The level panel that closes a wardrobe at the top also ties its sides together and holds its wall brackets. Depths are from the front edge of the sides, widths from the centre line.

- The sides stand 814 mm apart. The panel's upper face is flush with their tops, and its finished front and rear edges are at depths 0 and 611.
- From each side, 9 mm below the upper face, bolts project 34 mm at depths 69 and 549, and 8 mm dowels project 19 mm at 101 and 517. Bought cams, 15 mm across and 13 high, catch the bolts.
- Back screws, 3 mm, enter the rear edge 16 mm at widths ±90 and ±270.
- Two wall brackets sit on top. Their 4 mm screws enter 14 mm at widths ±300, depths 558 and 590.
- Door buffers close against the front edge, which receives a 1 mm band.
- The underside is seen from inside and should be clean.
- Quantity: 1,500 a year.

The clean underside settles where the cams go: into the upper face, above eye level. The panel is 18 mm melamine-faced MDF, 814 x 610 mm before banding, so the bolts meet it at mid thickness.

Each bolt enters an 8 mm hole, 30 deep, in the panel's end. That hole breaks into a 15 mm cam bore centred 34 mm in. The bore is 13.5 deep and leaves 4.5 mm of board below. Dowel holes are 20 deep, 1 mm more than the dowels need.

The bracket screws get 2.5 mm pilots, 14.5 deep, so they do not show below either. The panel is sawn, bored from above on the router, and then bored in its edges in a jig.

The model, in CadQuery:

```python
"""Top."""

import cadquery as cq

WIDTH = 850
DEPTH = 640
BOARD = 18
EDGING_T = 1
BACK_T, DOOR_T, DOOR_AIR = 4, 23, 2
INNER = WIDTH - 2 * BOARD
SIDE_X = INNER / 2
SIDE_D = DEPTH - DOOR_T - DOOR_AIR - BACK_T
PITCH, FIRST_ROW = 32, 37
CAM_D, CAM_H, CAM_REACH = 15, 13, 34
CAM_Y = (FIRST_ROW + PITCH, FIRST_ROW + 16 * PITCH)
DOWEL_Y = (CAM_Y[0] + PITCH, CAM_Y[1] - PITCH)
DOWEL_D, DOWEL_L, DOWEL_IN, DOWEL_ROOM = 8, 30, 11, 1  # room at each end
CAM_BORE = (CAM_D, CAM_H + 0.5)
BOLT_BORE = (8, 30)
DOWEL_EDGE = (DOWEL_D, DOWEL_L - DOWEL_IN + DOWEL_ROOM)
SCREW_PILOT = (2.5, 14.5)
BACK_SCREW_X = (90, 270)
BACK_PILOT = (2, 17)
ANCHOR_X, ANCHOR_SCREW_Y = (-300, 300), (-25, -25 - PITCH)
BOTH = (-1, 1)


def bore(hole, plane, points):
    """Holes in the face that has this plane, with its normal outward."""
    return cq.Workplane(plane).pushPoints(points).circle(hole[0] / 2).extrude(-hole[1])


upper = cq.Plane(origin=(0, 0, BOARD / 2), xDir=(1, 0, 0), normal=(0, 0, 1))
back = cq.Plane(origin=(0, SIDE_D, 0), xDir=(1, 0, 0), normal=(0, 1, 0))

top = cq.Workplane("XY", origin=(0, EDGING_T, 0)).box(
    INNER, SIDE_D - EDGING_T, BOARD, centered=(True, False, True)
)

for s in BOTH:
    edge = cq.Plane(origin=(s * SIDE_X, 0, 0), xDir=(0, 1, 0), normal=(s, 0, 0))
    top = (
        top.cut(bore(DOWEL_EDGE, edge, [(y, 0) for y in DOWEL_Y]))
        .cut(bore(BACK_PILOT, back, [(s * x, 0) for x in BACK_SCREW_X]))
        .cut(bore(BOLT_BORE, edge, [(y, 0) for y in CAM_Y]))
        .cut(bore(CAM_BORE, upper, [(s * (SIDE_X - CAM_REACH), y) for y in CAM_Y]))
    )

top = top.cut(
    bore(SCREW_PILOT, upper, [(x, SIDE_D + BACK_T + y) for x in ANCHOR_X for y in ANCHOR_SCREW_Y])
)

result = top
```
